We need 24 a year of the block that holds the lower steering bearing of a drone's nose leg. The bearing is a flanged bronze bush for a 65 mm H7 seat, sold 0.06 mm oversize, with a body 10 mm long under a 72 mm flange, and a 60 mm tube turns in it. Two upright side plates stand either side, with inner faces 80 mm apart and the steering axis midway between them. Each has two 5.5 mm holes, 38 mm ahead of and behind that axis, level with the middle of the bush. The worst side load from the wheel reaches the bush as about 4.5 kN, square to the axis and from any direction. Another bearing takes the thrust.

This block bridges the two plates and grips the bush, so a rectangle of 6061-T6, 80 × 92 × 10 mm, milled from plate, does the job. The 80 mm fills the space between the plates. The 10 mm matches the bush's body, so the flange seats on one face and the end finishes flush with the other.

The 65 mm bore is finished to H7, 65.00 to 65.03 mm, so the 65.06 mm bush goes in with 0.03 to 0.06 mm of press. The bore is chamfered 0.5 mm on both faces to start the bush. It leaves 7.5 mm of metal at each side. If the load runs fore and aft, the two screws at the loaded end take half of it directly, and those two strips carry the other 2,250 N on 150 mm², which is 15 MPa.

M5 threads go into the side edges, two on each, 12 mm deep, to meet the plates' holes. Under a fore-and-aft load the four screws share it at about 1.1 kN each. The thread bottoms stay well clear of the bore, because they lie 38 mm off the axis.

The model, in CadQuery:

```python
"""Lower seat."""

import math
import cadquery as cq

LEAD_IN = 0.5
PITCH = {3: 0.5, 4: 0.7, 5: 0.8, 6: 1, 8: 1.25, 10: 1.5}  # ISO 261 coarse
CORE = {3: 2.5, 4: 3.3, 5: 4.2, 6: 5, 8: 6.8, 10: 8.5}
BUSH = {6: (8, 12, 1), 30: (34, 42, 2), 60: (65, 72, 2)}
PLATE = 10  # thickness of the block, and length of the bush's body
SLIDER_D = 60
SEAT = (80, 92)
SEATS = ((685, 38), (893, 26))


def tap(face, places, d, depth):
    """Blind threads, with the core hole drilled on past them."""
    return (
        face.pushPoints(places)
        .hole(d, depth)
        .pushPoints(places)
        .hole(CORE[d], depth + math.ceil(2.5 * PITCH[d]))
    )


shaft = SLIDER_D
spread = SEATS[0][1]

# A bore through a plate, chamfered on both faces.
part = (
    cq.Workplane("XY")
    .box(*SEAT, PLATE)
    .faces(">Z")
    .workplane(origin=(0, 0, 0))
    .hole(BUSH[shaft][0])
    .edges("%CIRCLE")
    .chamfer(LEAD_IN)
)

for side in (">X", "<X"):
    face = part.faces(side).workplane(origin=(0, 0, 0))
    part = tap(face, [(spread, 0), (-spread, 0)], 5, 12)

result = part
```
